The coil of a 24 V brake magnet is wound on a former, then potted into a ring-shaped groove in the magnet's iron.

What the former must suit:
- Groove: 36 mm inside diameter, 52 mm outside diameter, 13 mm deep, open at the pole face. Nothing may stand above that face, because the brake's moving plate lands on it.
- Winding: 1060 turns of 0.224 mm enamelled copper, about 9 W.
- The wire's ends leave outward, through a slot in the groove's outer wall.
- It insulates the wire from the iron, near 120 °C.
- Supply: 20,000 a year.

Every tenth of wall takes room from the copper, so this is a thin spool, moulded in PBT with 30% glass for the heat. Two slides form the winding space.

It is 36.2 mm in the bore, 51.8 mm across and 12.4 mm long, which leaves 0.1 mm to each groove wall and 0.6 mm below the pole face. The cheeks are 0.8 mm at the rim and thicken to 0.94 mm at the barrel, so the slides can draw. With the winding kept 0.4 mm inside the rim, about 69 mm² remains; the bare copper fills 42 mm² of it, which a neat layered winding can reach.

Where barrel and cheek meet, the inside corner is R0.5 and the outside R1.4. The wall thus keeps its thickness round the bend, and the plastic fills and cools evenly there.

CAD program (CadQuery, mm):

```python
"""Brake bobbin."""

import math
import cadquery as cq

MOULD_DRAFT = 1
BOBBIN_WALL = 0.8
GROOVE_ID = 36
GROOVE_OD = 52
SPOOL_L, SPOOL_PLAY = 12.4, 0.1
SPOOL_ROOT_R, SPOOL_MOUTH_R = 0.5, 1.4  # the wall keeps its thickness from barrel to cheek


def slope(degrees):
    return math.tan(math.radians(degrees))


SPOOL_BORE_R, SPOOL_R = GROOVE_ID / 2 + SPOOL_PLAY, GROOVE_OD / 2 - SPOOL_PLAY
SPOOL_CHEEK = BOBBIN_WALL + (SPOOL_R - SPOOL_BORE_R) * slope(MOULD_DRAFT)


def spool_channel(radius):
    barrel = SPOOL_BORE_R + SPOOL_CHEEK
    cheek = SPOOL_CHEEK - (SPOOL_CHEEK - BOBBIN_WALL) * (radius - barrel) / (SPOOL_R - barrel)
    return [(radius, cheek), (barrel, SPOOL_CHEEK), (barrel, SPOOL_L - SPOOL_CHEEK), (radius, SPOOL_L - cheek)]


points = [(SPOOL_BORE_R + 0.12, 0), (SPOOL_R, 0), *spool_channel(SPOOL_R), (SPOOL_R, SPOOL_L), (SPOOL_BORE_R, SPOOL_L)]
rounds = [(0, SPOOL_MOUTH_R), (3, SPOOL_ROOT_R), (4, SPOOL_ROOT_R), (7, SPOOL_MOUTH_R)]

section = cq.Sketch().polygon([*points, points[0]])
for index, radius in rounds:
    corner = cq.selectors.NearestToPointSelector((*points[index], 0))
    section = section.reset().vertices(corner).fillet(radius)
section = section.reset()

result = cq.Workplane("XZ").placeSketch(section).revolve(360, (0, 0, 0), (0, 1, 0))
```
